In a toy's battery box, three AAA cells stand side by side in series. This part joins the end of one cell to the opposite pole of the next. There are two in each toy: 120,000 a year.

Take the box's floor and the middle between the two cells as datum.

- The cells' axes are 5.45 mm to each side and 5.15 mm up.
- One cell presses its tip straight on the part. Under the other a coil spring 5.5 mm across is soldered to it.
- The box offers a groove 0.3 mm wide between two ribs, 19.64 mm apart and 3 mm high. Lips on the ribs cover 0.7 mm of each edge. The part is pushed in from above and must stay when the cells are changed.

It carries up to 1.3 A for a moment as the motor starts. Old cells may leak, and the surface must take solder and stay bright.

A flat blank does the whole job, since the box gives it its place and the spring is a separate piece. It is stamped from 0.3 mm DC01 steel strip in one stroke, with no bends, and nickel plated for solder and against corrosion.

The width is 19.7 mm: 10.9 mm between the cells' axes and 4.4 mm beyond each. The spring reaches only 2.75 mm from its axis, so it stays clear of the lips. The height of 8.6 mm covers the spring's top at 5.15 + 2.75 = 7.9 mm.

On each side edge a barb stands out 0.1 mm, 2.1 mm above the floor, where the ribs are 3 mm high. It slopes gently below and steeply above, so the contact goes in easily and bites when it is pulled. The upper corners are rounded 1 mm, because fingers reach them when cells are changed.

The part in FreeCAD (millimetres):

```python
"""Link contact."""

import math
import FreeCAD as App
import Part
from FreeCAD import Vector

CRUSH = 0.2
CELL_PITCH = 10.9
CONTACT_T = 0.3
CONTACT_H = 8.6
CONTACT_W = 8.8


def corners(shape, z):
    """The outline's corners at height z: where each rounding starts, the sharp corner, and where it ends."""
    points = [Vector(x, y, z) for x, y, r in shape]
    ways = [(b - a).normalize() for a, b in zip(points, points[1:] + points[:1])]
    result = []
    for k, p in enumerate(points):
        half = ways[k - 1].getAngle(ways[k]) / 2
        reach = shape[k][2] * math.tan(half)
        result.append((p - ways[k - 1] * reach, p, p + ways[k] * reach, half))
    return result


def outline(ring):
    edges = []
    for (a, p, b, half), following in zip(ring, ring[1:] + ring[:1]):
        middle = p + (a + b - p * 2).normalize() * ((a - p).Length * math.tan(half / 2))
        edges.append(Part.Arc(a, middle, b).toShape())
        edges.append(Part.LineSegment(b, following[0]).toShape())
    return Part.Wire(edges)


def prism(shape, low, high):
    """The outline extruded without draft."""
    return Part.Face(outline(corners(shape, low))).extrude(Vector(0, 0, high - low))


def contact_outline(wide):
    w = wide / 2
    edge = [(w, 0, 0.3), (w, 1, 0.3), (w + CRUSH / 2, 2.1, 0.3), (w, 2.5, 0.3), (w, CONTACT_H, 1)]  # with a barb that bites into the box's rib
    return [*edge, *((-x, y, r) for x, y, r in edge[::-1])]


contact = prism(contact_outline(CONTACT_W + CELL_PITCH), 0, CONTACT_T)

result = contact
Part.show(result)
```
